- Stops a rocker's pivot pin from creeping out or turning in its supports.
- The pin is 50 mm in diameter and passes through a 20 mm steel web. Datum: the pin's axis and the web's outer face.
- Below the axis the pin has a flat-bottomed slot, 17 from the axis, running from the web's face to 8.4 outside it.
- The web has M10 threads 35 below the axis and 35 to each side. Its lower end is 60 below the axis and 130 wide there, with rounded corners.
- Turning load: 37 kN on the pin in self-lubricating bushes at 0.1 friction, so about 93 Nm. The rocker's side thrust doesn't reach the pin.
- It sits under a vehicle, in dust and splashes, and must come off with one size of key.
- 10 a year.

One flat plate in the slot can do both jobs: its faces stop the pin sliding and its edge stops it turning. I cut it by laser from 8 mm S235, which leaves 0.4 mm of play in the slot, and paint it.

Its upper edge lies 17 below the axis, against the slot's floor, so it reaches 8 mm into the pin. The contact is a flat about 36 wide. The pin tries to turn with 93 Nm, which puts some 5.2 kN on one end of that flat, 18 from the middle.

Two M10 screws, 35 to each side, hold it. The nearer one takes about 3.9 kN, or 67 MPa, if friction under the heads is ignored.

The plate is 110 × 36 with the screw holes at mid-height. That gives 14.5 mm of metal beyond each 11 mm hole and keeps the plate inside the web's outline, its lower edge 53 below the axis.

CAD program (CadQuery, mm):

```python
"""Pin keeper."""

import cadquery as cq

CLEAR = {3: 3.4, 4: 4.5, 5: 5.5, 6: 6.6, 8: 9, 10: 11, 12: 13.5, 16: 17.5}
KEEPER, KEEPER_IN, KEEPER_SCREWS = (110, 36, 8), 17, [(-35, -35), (35, -35)]


def make_pin_keeper():
    return (
        cq.Workplane("XY")
        .box(*KEEPER, centered=(True, True, False))
        .edges("|Z")
        .fillet(5)
        .translate((0, -KEEPER_IN - KEEPER[1] / 2, 0))
        .cut(
            cq.Workplane("XY")
            .pushPoints(KEEPER_SCREWS)
            .circle(CLEAR[10] / 2)
            .extrude(KEEPER[2])
        )
    )


result = make_pin_keeper()
```
